Coolant must not enter the foot of a robot arm between the casting and its round steel bottom plate, at 0 to 45 °C and with gear grease inside. Both faces are flat and centred on one axis: the casting has a 180 mm opening in a 203 mm recess, the plate is 202 mm in diameter, and eight screws with 5 mm shoulders stand on a 191 mm circle, each landing in a 6 mm spot face. The shoulders hold the faces 0.8 mm apart however hard they are tightened; 400 seals are needed a year.

The gap is fixed at 0.8 mm, so the free thickness sets the squeeze. A 1 mm sheet is compressed by 0.2 mm, a fifth. I choose soft nitrile, since it stands both coolant and grease.

The ring fills the whole land, from 180 to 202 mm, and is 11 mm wide. The screw circle runs along its middle. Eight 5.6 mm holes clear the 5 mm shoulders and leave 2.7 mm of rubber on each side. They are also smaller than the 6 mm spot faces, and the shoulders pass through them to land on metal.

With flat faces and one thickness, a steel-rule die cuts the ring and its holes in one stroke. A mould would cost more and add nothing.

The model, in build123d:

```python
"""Bottom gasket."""

from build123d import *

GASKET_SHEET = 1
GASKET_HOLE = 5.6
BOTTOM_D = 202
BOTTOM_PCD = 191
BOTTOM_COUNT = 8
BOTTOM_OPENING = 180
thickness = GASKET_SHEET
opening = BOTTOM_OPENING
hole = GASKET_HOLE

with BuildPart() as disc:
    with BuildSketch():
        Circle(BOTTOM_D / 2)
        if opening:
            Circle(opening / 2, mode=Mode.SUBTRACT)
        with PolarLocations(BOTTOM_PCD / 2, BOTTOM_COUNT, 180 / BOTTOM_COUNT):
            Circle(hole / 2, mode=Mode.SUBTRACT)
    extrude(amount=thickness)

result = disc.part
```
